A row of eleven hanging flaps lets tall grass into a mower's deck and catches stones coming out. Design one flap, from its rod's axis.

- A thin steel sleeve, 10 mm outside and 82.4 mm long, is pressed into the flap and turns on the rod.
- The supports on either side are 83 mm apart (90 mm at the row's ends).
- Behind the rod, a fixed steel edge begins 8 mm back, 4 to 7 mm above the axis. Use it to stop the flap near 33° forward.
- The blades' circle begins 132 mm behind the rod, 7 mm above it. The flap must never reach it.
- A chassis tube comes within 15 mm above the rod, and a sheet within 9 mm ahead.
- At the lowest cut the rod is 13 mm off the ground, and the flap must fold without harm, moving forward.
- Sun, rain, stones. Yearly need: 3,300.

The flap is pushed into the ground every time the deck is lowered, so it has to bend and recover. That asks for rubber, and 3,300 a year justify a simple mould.

The blade is 4 mm thick and 82 mm wide. It hangs straight for 45 mm, then curves back through 35° on a 60 mm radius, so the ground turns the toe rearward. Laid flat it reaches about 84 mm behind the rod, 48 mm short of the blades.

The knuckle is 16 mm across, which passes the sheet ahead by 1 mm and stays 5 mm off the ground at the lowest cut. Its 9.7 mm bore grips the 10 mm sleeve, so no rubber rubs on the rod.

A tapered heel stands 13 mm above the axis and meets the fixed edge at 33°. With the deck right up, it also meets the sheet ahead once grass has swung the flap back about 40°; beyond that the thin blade has to bend to let the grass in. The mould parts along the flap's middle, and the knuckle's ends have 1.3° of draft.

The model, in FreeCAD:

```python
"""Flap."""

import math
import FreeCAD as App
import Part
from FreeCAD import Vector

FLAP_W = 82
FLAP_T = 4
FLAP_DROP = 45
KNUCKLE_D = 16
FLAP_BORE = 9.7
FLAP_TOE, FLAP_HEEL = (60, 35), 11  # radius and angle of the swept-back toe; the heel meets the fixed edge 33 degrees forward


def wrap(r0, height, r1):
    """The face inside a band laid round the rod and a smaller circle above it."""
    x = -FLAP_W / 2
    a = math.asin((r0 - r1) / height)
    y0, z0 = r0 * math.cos(a), r0 * math.sin(a)
    y1, z1 = r1 * math.cos(a), height + r1 * math.sin(a)
    edges = [
        Part.LineSegment(Vector(x, y0, z0), Vector(x, y1, z1)).toShape(),
        Part.Arc(Vector(x, y1, z1), Vector(x, 0, height + r1), Vector(x, -y1, z1)).toShape(),
        Part.LineSegment(Vector(x, -y1, z1), Vector(x, -y0, z0)).toShape(),
        Part.Arc(Vector(x, -y0, z0), Vector(x, 0, -r0), Vector(x, y0, z0)).toShape(),
    ]
    return Part.Face(Part.Wire(edges))


def flap_section():
    """A flap's section, from its rod to its rounded tip."""
    x, t = -FLAP_W / 2, FLAP_T / 2
    r, sweep_back = FLAP_TOE

    def toe(radius, angle):
        a = math.radians(180 + angle)
        return Vector(x, r + radius * math.cos(a), -FLAP_DROP + radius * math.sin(a))

    end = math.radians(180 + sweep_back)
    tip = toe(r, sweep_back) + Vector(0, -math.sin(end), math.cos(end)) * t
    back, front = Vector(x, -t, 0), Vector(x, t, 0)
    edges = [
        Part.LineSegment(back, toe(r + t, 0)).toShape(),
        Part.Arc(toe(r + t, 0), toe(r + t, sweep_back / 2), toe(r + t, sweep_back)).toShape(),
        Part.Arc(toe(r + t, sweep_back), tip, toe(r - t, sweep_back)).toShape(),
        Part.Arc(toe(r - t, sweep_back), toe(r - t, sweep_back / 2), toe(r - t, 0)).toShape(),
        Part.LineSegment(toe(r - t, 0), front).toShape(),
        Part.LineSegment(front, back).toShape(),
    ]
    return Part.Face(Part.Wire(edges))


draft = KNUCKLE_D / 2 * math.tan(math.radians(1))

# about its rod; it is rubber, so it buckles when the deck sets it on the ground
flap = wrap(KNUCKLE_D / 2, FLAP_HEEL, FLAP_T / 2).extrude(Vector(FLAP_W, 0, 0))
half = [(FLAP_W / 2 - draft, -KNUCKLE_D / 2), (FLAP_W / 2, -FLAP_T / 2), (FLAP_W / 2, FLAP_T / 2), (FLAP_W / 2 - draft, KNUCKLE_D / 2)]
points = [Vector(x, y, -KNUCKLE_D) for x, y in half + [(-x, -y) for x, y in half]]
outline = Part.Face(Part.makePolygon(points + points[:1]))
flap = flap.common(outline.extrude(Vector(0, 0, 2 * KNUCKLE_D)))
flap = flap.fuse(flap_section().extrude(Vector(FLAP_W, 0, 0)))
flap = flap.cut(Part.makeCylinder(FLAP_BORE / 2, 2 * FLAP_W, Vector(-FLAP_W, 0, 0), Vector(1, 0, 0)))

result = flap.removeSplitter()
Part.show(result)
```
